Two lead-acid batteries, 2.1 kg each, lie side by side on the deck of a small robot, and your part keeps them down. Take the deck's top as zero height and the line where the batteries meet as the middle.

- Together they measure 188 mm across, 190 mm at their largest. Their tops are 65.5 mm up.
- Soft foam, 6 mm thick when free, goes between the part and the batteries and needs a 4 mm gap.
- Terminal sleeves on the outer faces end 32.5 mm ahead of the batteries' mid-length. Each must slide 6.7 mm back toward it to come off. Their leads run on back past mid-length, about 99 mm off the middle line at the nearest.
- A fuse holder stands on the deck from 110 mm off the middle line.
- A 25 x 21 mm radio receiver sits on top.

The worst load is a 5 g jolt upward, 206 N spread across the top. The batteries must come out with hand tools. Dry use, 150 a year.

A hat-shaped strip does this with four bends and no tooling: 5052-H32 aluminium, 2 mm thick, laser cut and folded at a 2 mm inside radius.

The width is 51 mm. Its edge is then 25.5 mm from mid-length, which leaves the sleeves 7 mm to slide against the 6.7 mm they need. The legs stand 190.5 mm apart inside, so the strap passes over two batteries at their largest. The overall height of 71.5 mm puts the underside at 69.5 mm, for the 4 mm foam gap.

Taken as a simply supported beam, with 103 N on each pad 42 mm from the middle, the top sees 103 x (95.25 - 42) = 5,500 N mm on a 34 mm³ section. That is about 160 MPa, right at the alloy's yield, but the legs bend with the top and take about half of it.

The feet are 12 mm long and end 109.25 mm from the middle, just short of the fuse holder. Each has two 3.4 mm holes for M3 screws, 32 mm apart, and rounded corners.

The battery leads pass the legs with less than 2 mm to spare, and hands pull the sleeves off beside them. On a sharp laser-cut edge a lead can chafe through and make the strap live, and two can short a battery ahead of its fuse. So all cut edges are broken by 0.2 mm, before the strip is folded.

The model, in build123d:

```python
"""Battery strap. A hat-shaped strip; its feet lie on z = 0. The foam bows its top by nearly 2 mm; it is drawn straight"""

from build123d import *

M3_CLEAR = 3.4
BATTERY_H = 94
BATTERY_OVER = 1  # a case may be this much over its size
STRAP_W = 51
STRAP_T = 2
STRAP_BEND = 2  # inside radius
STRAP_H = 71.5
STRAP_SPAN = 2 * (BATTERY_H + BATTERY_OVER) + 0.5  # between the legs; it goes over two cases at their largest
FOOT_L = 12
FOOT_CORNER = 1.5
EDGE_BREAK = 0.2  # on all cut edges, for the hands and leads that meet them; done before folding
STRAP_SCREW_PITCH = 32
STRAP_SCREW_Y = STRAP_SPAN / 2 + STRAP_T + 7

leg, tip = (STRAP_SPAN + STRAP_T) / 2, STRAP_SPAN / 2 + STRAP_T + FOOT_L
low, high = STRAP_T / 2, STRAP_H - STRAP_T / 2
with BuildPart() as strap:
    with BuildSketch(Plane.YZ):
        with BuildLine():
            FilletPolyline((-tip, low), (-leg, low), (-leg, high), (leg, high), (leg, low), (tip, low), radius=STRAP_BEND + STRAP_T / 2)
        trace(line_width=STRAP_T)
    extrude(amount=STRAP_W / 2, both=True)
    ends = strap.edges().filter_by(Axis.Z).group_by(Axis.Y)
    fillet(ends[0] + ends[-1], FOOT_CORNER)
    with GridLocations(STRAP_SCREW_PITCH, 2 * STRAP_SCREW_Y, 2, 2):
        Hole(M3_CLEAR / 2)
    # the cut edges are all but the bend lines, as long as the strap is wide, and the seams through its thickness
    chamfer(strap.edges().filter_by(lambda e: round(e.length, 3) not in (STRAP_W, STRAP_T)), EDGE_BREAK)

result = strap.part
```
